This closes the motor end of the arm's shoulder joint, and the arm's second plate swings on it.

Zero is the barrel's end face; plus is outward.
- Barrel: 146 across, bore 100, six M4 holes tapped on a 128 circle. Inside, a ring gear, shrunk in and pinned, ends at -6.8, and planets run 0.25 behind that.
- Arm plate: from +5.2 to +15.2. It holds a thin bearing, 50 x 65 x 7, that lies from +8.2 to +15.2.
- Motor flange: presses on the bearing's inner ring at +15.2 and is centred on this part by a recess, whose floor lies at +17.2. It is held by eight M4 screws on a 40 circle.
- The motor's shaft ends in a sun gear 27.5 across, which must pass through.

The bearing sees up to 1.6 kN when the turret swings a loaded arm. The motor reacts with 22 Nm. Grease inside, rain outside. We build 100 a year.

Bearing seat, barrel pilot and motor centring must share one axis, so this is a turned part, in 6061.

A spigot of 99.96 fits the barrel's bore and reaches in to -6.4. Its end stands 0.4 off the ring gear and is also the planets' end stop. The flange is 4.2 thick and stays 1 mm off the swinging plate, so its six M4 screws are countersunk flush.

A spigot to -6.8 would meet the ring gear just as the flange meets the barrel, so a small error in length would hold the flange off. Spigot, barrel and gear may each be 0.1 out in length, 0.3 together, which the gap of 0.4 takes up. The gear is held without the spigot. The planets have 0.65 of play at this end.

Bare metal joints would let the grease out and the rain in, so this flange is bedded on the barrel in flange sealant. The neck's end stands about 0.4 off the motor flange: silicone sealant fills that gap, and is kept off the bearing.

Outside follows a 54 mm shoulder up to +8.2, then the 50 mm neck. The bearing seats against the shoulder, and the last 1.6 mm of neck centre the motor flange, which clamps the inner ring. A bearing may be up to 0.12 narrower than 7, and neck and recess may each be 0.1 out, 0.32 together. On a neck that reached the floor of its recess, the flange would land first and leave the ring loose, so the neck ends 0.4 short of that floor, at +16.8.

The bore is 30, so the sun passes with 1.25 all round. That leaves a neck wall of 10, in which M4 holes on the 40 circle have 3 mm of metal on each side.

CAD program (CadQuery, mm):

```python
"""Large motor cap. z = 0 is the barrel's middle, 41.8 inside its end face, and outward is -z."""

import cadquery as cq

LEAD_IN = 0.5
SLIP = 0.04
YOKE = (47, 57)
SUN_TEETH = 20
BARREL_HALF = 41.8
RING_GEAR = (-35, 19)
NECK_END = -59
MOTOR_FACE = -66
NECK_BEARING = (50, 65, 7)
END_GAP = 0.4  # keeps the spigot off the ring gear, and the neck off the floor of the motor flange's recess

# The sizes of the shoulder's planetary pitch joint
module, barrel, ring, cap_circle = 1.25, 146, 100, 128

# M4 countersunk screws
d, pitch, clearance = 4, 0.7, 4.5
head = 2.24 * d
length = 16  # of the motor flange's screws

neck, hole, face, shoulder = NECK_BEARING[0], round(module * (SUN_TEETH + 2)) + 2, 1 - YOKE[0], NECK_BEARING[2] - YOKE[1]
end, spigot = NECK_END + END_GAP, RING_GEAR[0] - END_GAP

# Flange, with clearance holes for the cap's screws
part = (
    cq.Workplane("XY", origin=(0, 0, face))
    .circle((barrel - 0.6) / 2)
    .extrude(-BARREL_HALF - face)
    .faces("<Z").edges().chamfer(LEAD_IN)
    .faces("<Z").workplane()
    .polarArray(cap_circle / 2, 30, 360, 6)
    .cskHole(clearance, head, 90)
)

# Spigot, shoulder and neck
# bedded on the barrel in flange sealant; silicone fills the gap at the neck's end
part = (
    part
    .faces(">Z").workplane().circle((ring - SLIP) / 2).extrude(spigot + BARREL_HALF)
    .faces(">Z").edges().chamfer(LEAD_IN)
    .faces("<Z").workplane().circle((neck + 4) / 2).extrude(face - shoulder)
    .faces("<Z").workplane().circle(neck / 2).extrude(shoulder - end)
    .faces("<Z").workplane().hole(hole)
    .faces("<Z").edges().chamfer(LEAD_IN)
)

# Tapped holes for the motor flange's screws: blind, with run-out and drill point
grip = NECK_END - MOTOR_FACE
thread, depth, core = length + 2 * pitch, length + 4 * pitch, round(d - pitch + 0.01, 1)
tap = (
    cq.Workplane("XZ")
    .polyline([
        (0, grip), (d / 2, grip), (d / 2, thread),
        (core / 2, thread), (core / 2, depth), (0, depth + 0.182 * core),
    ])
    .close()
    .revolve(360, (0, 0), (0, 1))
    .val()
)
taps = (
    cq.Workplane("XY", origin=(0, 0, MOTOR_FACE))
    .polarArray(20, 22.5, 360, 8)
    .eachpoint(lambda loc: tap.moved(loc), useLocalCoordinates=True)
)

result = part.cut(taps)
```
